- Drives a robot's head-turning gear and both arm gears from small gearmotors. Three per robot, so 6,000 a year.
- Datum: the motor's mounting face.
- Shaft: 4 mm, 3.5 across its flat. The flat runs from 4 to the end at 15.5.
- Mating gears: module 1, 20-degree teeth, 7 mm wide, lying from 8.5 to 15.5. One has 60 teeth at 40 mm centres; the others have 40 teeth at 30 mm.
- The motor's two screws sit 8.5 mm either side of the shaft. Their heads are 5.6 across and end at 5.4. They must be reachable for a motor change.
- Slip clutches limit the torque here to 0.5 N m.
- Indoors, reversing often.

Both centre distances ask for the same wheel: 2 x 30 - 40 and 2 x 40 - 60 each give 20 teeth. One part therefore serves all three drives, and at 6,000 a year pressing it from steel powder beats cutting teeth.

At 0.5 N m the tooth force is 0.5/0.010 = 50 N, light for steel teeth 7 mm wide. The bore has a flat with 0.06 mm play, so the flat carries the torque.

The teeth are 22 mm across and cover the motor's screws, so the pinion has to come off. A hub 10 mm in diameter and 4.5 long reaches down to 4 mm, where the shaft's flat ends, and passes the screw heads with 0.7 mm to spare. An M3 set screw in the hub, 6.5 mm from the motor, bears on the flat.

Teeth, hub and bore all lie along the pressing direction. Only the set screw's hole is tapped afterwards.

CAD program (CadQuery, mm):

```python
"""Pinion. Its hub stops where the shaft's flat ends, and a set screw holds it there. With that undone it slides off, and lays the motor's screws bare.

z points away from the motor; z = 0 is the teeth's near face, 8.5 mm from the motor's mounting face.
"""

import math
import cadquery as cq

MODULE = 1
GEAR_W = 7
BACKLASH = 0.2
PINION_TEETH = 20
SMALL_SHAFT_D = 4
SMALL_SHAFT_FLAT = 3.5
SMALL_FLAT_FROM = 4
PINION_LIFT = 8.5
PINION_HUB_D, PINION_HUB_L, PINION_SET_Z = 10, PINION_LIFT - SMALL_FLAT_FROM, -2


def polar(r, degrees):
    return r * math.cos(math.radians(degrees)), r * math.sin(math.radians(degrees))


def flatted(d, across):
    """A round section with one flat, toward +y."""
    y = across - d / 2
    x = math.sqrt((d / 2) ** 2 - y**2)
    return cq.Workplane("XY").moveTo(-x, y).threePointArc((0, -d / 2), (x, y)).close()


def gear_outline(teeth):
    """Involute teeth of 20 degrees, one of them on +x."""
    pitch = MODULE * teeth / 2
    base, tip, root = pitch * math.cos(math.radians(20)), pitch + MODULE, pitch - 1.25 * MODULE
    involute = lambda r: math.tan(a := math.acos(min(base / r, 1))) - a
    half = lambda r: math.degrees((math.pi * MODULE / 2 - BACKLASH / 2) / (2 * pitch) + involute(pitch) - involute(r))
    outline = cq.Workplane("XY").moveTo(*polar(root, -half(root)))
    for turn in (360 * k / teeth for k in range(teeth)):
        outline = (
            outline.threePointArc(polar(pitch, turn - half(pitch)), polar(tip, turn - half(tip)))
            .lineTo(*polar(tip, turn + half(tip)))
            .threePointArc(polar(pitch, turn + half(pitch)), polar(root, turn + half(root)))
            .lineTo(*polar(root, turn + 360 / teeth - half(root)))
        )
    return outline.close()


def pinion_bore():
    return flatted(SMALL_SHAFT_D + 0.06, SMALL_SHAFT_FLAT + 0.06)


hub = cq.Workplane("XY").circle(PINION_HUB_D / 2).extrude(-PINION_HUB_L)
set_screw = cq.Workplane("XZ", origin=(0, 0, PINION_SET_Z)).circle(3 / 2).extrude(-PINION_HUB_D)

pinion = (
    gear_outline(PINION_TEETH)
    .extrude(GEAR_W)
    .union(hub)
    .cut(pinion_bore().extrude(GEAR_W, both=True))
    .cut(set_screw)
)

result = pinion
```
